Cover plate for the end of a roller bed's deck, on the side with the pallet locks. It keeps spatter and dropped screws out. x runs from the bed's middle, y from its centre line.

It spans x = 850 to 2,625 and y = 195 to about 465, lying on the side beam's flange at the outer edge. M6 threads wait at x = 900, 1,730 and 2,560 on y = 450, and at x = 867 and 2,611 on y = 215.

Through it come:
- rollers at x = 1,500 and 2,500, between y = 308 and 368, up to 118 mm long where they pass the plate, and moved up to 4 mm toward the bed's end to tighten their belts;
- a 30 mm lock pin at y = 360. It stands at x = 1,270 on the right end of the bed, but at 1,190 on the left. One part should serve both ends, turned over;
- a proximity switch, 40 mm square, beside the pin and also at y = 360. Its middle is at x = 1,187 on the right end and at 1,273 on the left, and its face lies 1 mm below the plate's top.

A pallet hold-down is bolted through at x = 1,500, y = 448, with two M12 screws 60 mm apart. Fitters step along the outer edge. Eighty a year.

A flat blank of S235, laser-cut and painted, needs no bending. Turned over, it becomes its own mirror image, so the only question is the lock pin with its switch. A single window, centred at x = 1,230, halfway between the two positions of each, and 150 mm long, would clear the pin by 20 mm at either end of the bed, and the switch by 12 mm. Between the switch and the pin's guide, which lies 1 mm under the plate, it would stay open for 25 mm, though, and a dropped screw could fall in. So I cut two windows, 54 mm square, with their middles at x = 1,187 and 1,273 on y = 360. Either one takes the pin with 9 mm to spare, or the switch with 7 mm. Windows of 58 mm would leave 9 mm beside the switch, but room for a 10.5 mm disc at its corners, where the 10 mm head of an M6 screw slips through. Round the pin, a dropped screw comes to rest on the guide.

A plain roller window of 132 × 110 mm would leave 7 mm before and behind each roller's flange, or 3 mm on the outer side once a belt has taken up its full 4 mm. Between the roller and the beam, though, it would stay open for 47 mm, and before and behind the tread, which is only 86 mm long at the plate, for 23 mm. A dropped screw could fall in there. So the roller windows are only 66 mm wide, from y = 305 to 371, and stepped to the roller. Up to y = 322, past the flange, they reach from the roller's middle 62 mm toward the bed's middle and 66 mm toward its end; from there on, 46 mm and 50 mm. That leaves 3 to 7 mm before and behind, too little for the 10 mm head of an M6 screw.

The plate is 4.76 mm thick and 267 mm wide. Its outer edge lies on the beam, so a step there is well carried. The inner edge has only two screws, 1,744 mm apart, and nothing between them. That is its weak place, and nobody should stand on it. A 1 mm gap at each end lets it drop in beside its neighbour.

The model, in CadQuery:

```python
"""Narrow end cover."""

import cadquery as cq

STRIP = 4.76
CLEAR = {6: 6.6, 8: 9, 10: 11, 12: 13.5, 14: 15.5, 16: 18, 20: 22}
BED_L = 5250
FLANGE_HOLE_Y = 450
CROSS_X = (-2000, -850, 850, 2000)
COVER_SEAM, COVER_GAP, COVER_EDGE = 850, 2, 462
WIDE_COVER, NARROW_COVER = 85, 195  # their inner edges, from the bed's middle
COVER_POST_HOLES = 34
COVER_INSET = 20
COVER_SCREW_X = (-2560, -1730, -900, -600, 0, 600, 900, 1730, 2560)
COVER_END_SCREW = BED_L / 2 - 14
ROLLER_X = [1000 * (k - 2.5) for k in range(6)]
TRACK_Y, TAKE_UP = 360, 4  # a roller moves so far toward the bed's end to tighten its belt
ROLLER_WINDOWS = [(313.5, (128, 17)), (341, (96, 60))]  # round a roller's flange and round its tread: middle in y, size
LOCK_WINDOW, LOCK_WINDOW_X = (54, 54), (1187, 1273)  # for the pin and its switch, which change places when the plate is turned over
HOLD_DOWN_X = (-1500, 1500)
HOLD_DOWN_HOLES = 60
HOLD_DOWN_Y = 448


def pair(span, middle=0):
    return middle - span / 2, middle + span / 2


COVER_POST_X = {WIDE_COVER: CROSS_X, NARROW_COVER: pair(2 * COVER_SEAM)}


def cover_screws(inner):
    """Where one row of covers is screwed down: (x, distance from the bed's middle)."""
    edge = [*pair(2 * COVER_END_SCREW), *(hole for x in COVER_POST_X[inner] for hole in pair(COVER_POST_HOLES, x))]
    return [(x, FLANGE_HOLE_Y) for x in COVER_SCREW_X] + [(x, inner + COVER_INSET) for x in edge]


start = COVER_SEAM
end = BED_L / 2
inner = NARROW_COVER
windows = [((x, TRACK_Y), LOCK_WINDOW) for x in LOCK_WINDOW_X]

windows = [((x + TAKE_UP / 2, y), size) for x in ROLLER_X if start < x < end for y, size in ROLLER_WINDOWS] + windows
cover = (
    cq.Workplane("XY", origin=((start + end) / 2, inner, 0))
    .box(end - start - COVER_GAP, COVER_EDGE - inner, STRIP, centered=(True, False, False))
    .edges("|Z")
    .fillet(2)
)
for middle, size in windows:
    window = (
        cq.Workplane("XY", origin=(*middle, 0))
        .box(*size, STRIP, centered=(True, True, False))
        .edges("|Z")
        .fillet(3)
    )
    cover = cover.cut(window)

cover = (
    cover.faces(">Z")
    .workplane(origin=(0, 0, 0))
    .pushPoints([(x, y) for x, y in cover_screws(inner) if start < x < end])
    .hole(CLEAR[6])
)
cover = (
    cover.faces(">Z")
    .workplane(origin=(0, 0, 0))
    .pushPoints([(x, HOLD_DOWN_Y) for hook in HOLD_DOWN_X if start < hook < end for x in pair(HOLD_DOWN_HOLES, hook)])
    .hole(CLEAR[12])
)

result = cover
```
